Design the rod that carries a piston's force out of a 9/16 in air cylinder to a coupler. Volume is 1,500 a year.

Measured from the rod's outer point:
- The coupler has a #10-32 thread and a flat floor, 8.65 mm deep, on which the point stops. A 2.6 mm hole through the floor gives access for a key. A 3.1 mm jam nut follows.
- The piston's near face lies at 98.25 mm. It has a socket 4.8 mm across and 6 mm deep, then 8.55 mm of #6-32 thread, then a recess 6 mm across and 1.2 mm deep.
- Between them the rod slides in a bronze sleeve of 4.8 mm bore and a 3/16 in U-cup. At the inner end of the stroke, the sleeve begins 14.2 mm from the point.
- The rod is fitted through the seal from outside, and no thread may cut the lip.
- Return force needs the rod no thicker than 4.8 mm.
- Push 112 N, pull 100 N. The piston must never work loose.

Ground and polished 3/16 in bar gives the sealing surface at once, so only the ends are worked. The steel is 304, ductile enough for the tail to be formed over.

The outer end carries #10-32 up to 13.5 mm from the point, just short of the sleeve at the inner end of the stroke. A dog point, 3.7 mm across and 2.5 mm long, meets the coupler's floor, so the length needs no setting. A 1.98 mm hexagon socket in it takes a 5/64 in key; between the thread and the sleeve there is no room for spanner flats.

At 104.25 mm a shoulder bears on the piston's socket. The #6-32 stud beyond is smaller than the seal's lip and goes through first, followed by a short 4.35 mm lead-in. The tail is then spread to 4.5 mm in the piston's recess, which locks it.

The weakest section is the 2.6 mm relief behind the shoulder: 100 N / 5.3 mm² = 19 MPa.

The model, in CadQuery:

```python
"""Piston rod. The point of the #10-32 end at z = 0; the piston screws onto the #6-32 stud, and the tail is formed over it."""

import math
import cadquery as cq

UNC_6_D = 3.505  # No. 6-32
POINT_ANGLE = 140  # of the drills
LEAD_IN = 0.5
STROKE = 50.8
OVERTRAVEL = 1.5  # between piston and cap at either end of the stroke: the rubber stops outside the cylinder, which end the stroke, give 0.6 at most, and the lengths stray as much
END_PLAY = 0.25
TUBE_L = 83
FRONT_CAP_L = 24.9
SPIGOT_L = 6.6
ROD_D = 4.76  # No. 10-32 on the 3/16 in rod; the coupler's and jam nut's threads stand at this size too
ROD_END_L = 12.7
DOG_D, DOG_L = 3.7, 2.5  # the rod's point stops on the coupler's floor, so the piston's place needs no setting
ROD_KEY, ROD_KEY_DEPTH, ROD_KEY_DRILL, ROD_KEY_DRILL_DEPTH = 1.98, 2, 2.05, 2.5  # a socket in the point for a 5/64 in hex key
ROD_LEAD_D, ROD_LEAD_L = 4.35, 0.6  # the rod enters its seal stud first, so that no thread meets the lip
ROD_SOCKET_DEPTH = 6
STAKE_RECESS_DEPTH = 1.2
STAKE_D, STAKE_T, TAIL_D = 4.5, 0.75, 2.6  # the rod's tail, formed over the piston
ROD_RELIEF_W, STUD_CHAMFER = 1.6, 0.4
PISTON_L = TUBE_L - 2 * SPIGOT_L - STROKE - 2 * OVERTRAVEL - END_PLAY
ROD_SHOULDER = ROD_END_L + FRONT_CAP_L + TUBE_L - SPIGOT_L - PISTON_L + ROD_SOCKET_DEPTH
ROD_STUD_L = PISTON_L - ROD_SOCKET_DEPTH - STAKE_RECESS_DEPTH
TAIL_L = STAKE_T * (STAKE_D / TAIL_D) ** 2


def point_length(d):
    """Length of a drill's point."""
    return d / 2 / math.tan(math.radians(POINT_ANGLE / 2))


def turned(points):
    """A turned shape from its (radius, z) corners, revolved about Z."""
    return cq.Workplane("XZ").polyline(points).close().revolve(360, (0, 0), (0, 1))


staked = True

stud_end, r, stud_r = ROD_SHOULDER + ROD_STUD_L, ROD_D / 2, UNC_6_D / 2
tail_d, tail_l = (STAKE_D, STAKE_T) if staked else (TAIL_D, TAIL_L)

rod = turned([
    (0, 0),
    (DOG_D / 2, 0),
    (DOG_D / 2, DOG_L),
    (r, DOG_L + LEAD_IN),
    (r, ROD_SHOULDER - ROD_LEAD_L),
    (ROD_LEAD_D / 2, ROD_SHOULDER),
    (TAIL_D / 2, ROD_SHOULDER),
    (TAIL_D / 2, ROD_SHOULDER + ROD_RELIEF_W),
    (stud_r, ROD_SHOULDER + ROD_RELIEF_W),
    (stud_r, stud_end - STUD_CHAMFER),
    (stud_r - STUD_CHAMFER, stud_end),
    (tail_d / 2, stud_end),
    (tail_d / 2, stud_end + tail_l),
    (0, stud_end + tail_l),
])

key_drill = turned([
    (0, 0),
    (ROD_KEY_DRILL / 2, 0),
    (ROD_KEY_DRILL / 2, ROD_KEY_DRILL_DEPTH),
    (0, ROD_KEY_DRILL_DEPTH + point_length(ROD_KEY_DRILL)),
])
key_socket = cq.Workplane("XY").polygon(6, ROD_KEY / math.cos(math.radians(30))).extrude(ROD_KEY_DEPTH)

result = rod.cut(key_drill).cut(key_socket)
```
